Where a vacuum pump's 30 mm inlet pipe comes up through the roof of the oil tank, the gap round it must be closed against oil mist at atmospheric pressure and up to 80 °C. The pipe is fixed to the pump's core and not to the tank, so it may stand slightly off the centre of the roof's 32 mm hole; its top end is chamfered to 28 mm. A flat steel plate, 60 mm across with a 31 mm hole, presses the seal onto the milled roof by two M3 screws, 20 mm to either side of the pipe's axis, whose threads run right through the roof, and 3,000 seals a year are needed.

There are two leaks to stop, one along the roof and one along the pipe, and a single flat piece of nitrile can close both. It is die cut from 1 mm sheet, and nitrile stands the oil and its heat.

The hole is 29 mm, 1 mm smaller than the pipe. The rubber stretches by about 3% and hugs the pipe even when that stands off centre. The pipe's end is only 28 mm, so the gasket starts onto it without being forced.

Under the plate the sheet is squeezed to about 0.8 mm. The outside is 58 mm, so the rubber stays 1 mm inside the plate's edge and has room to spread. On the roof this gives a band 13 mm wide from the 32 mm hole outward. The band takes in the two 3.4 mm screw holes, which matters because the threads open into the tank.

The part in OpenSCAD (millimetres):

```openscad
// Inlet gasket.

$fn = 96;

CLEAR_3 = 3.4;

function polar(r, angles) = [for (a = angles) [r * cos(a), r * sin(a)]];

SEAL_T = 1;
INLET_D = 30;
INLET_PLATE_D = 60;
INLET_SCREWS = polar(20, [90, 270]);

module disc(d, hole, screws) {
    difference() {
        circle(d = d);
        circle(d = hole);
        for (place = screws)
            translate(place) circle(d = CLEAR_3);
    }
}

linear_extrude(SEAL_T)
    disc(INLET_PLATE_D - 2, INLET_D - 1, INLET_SCREWS);
```
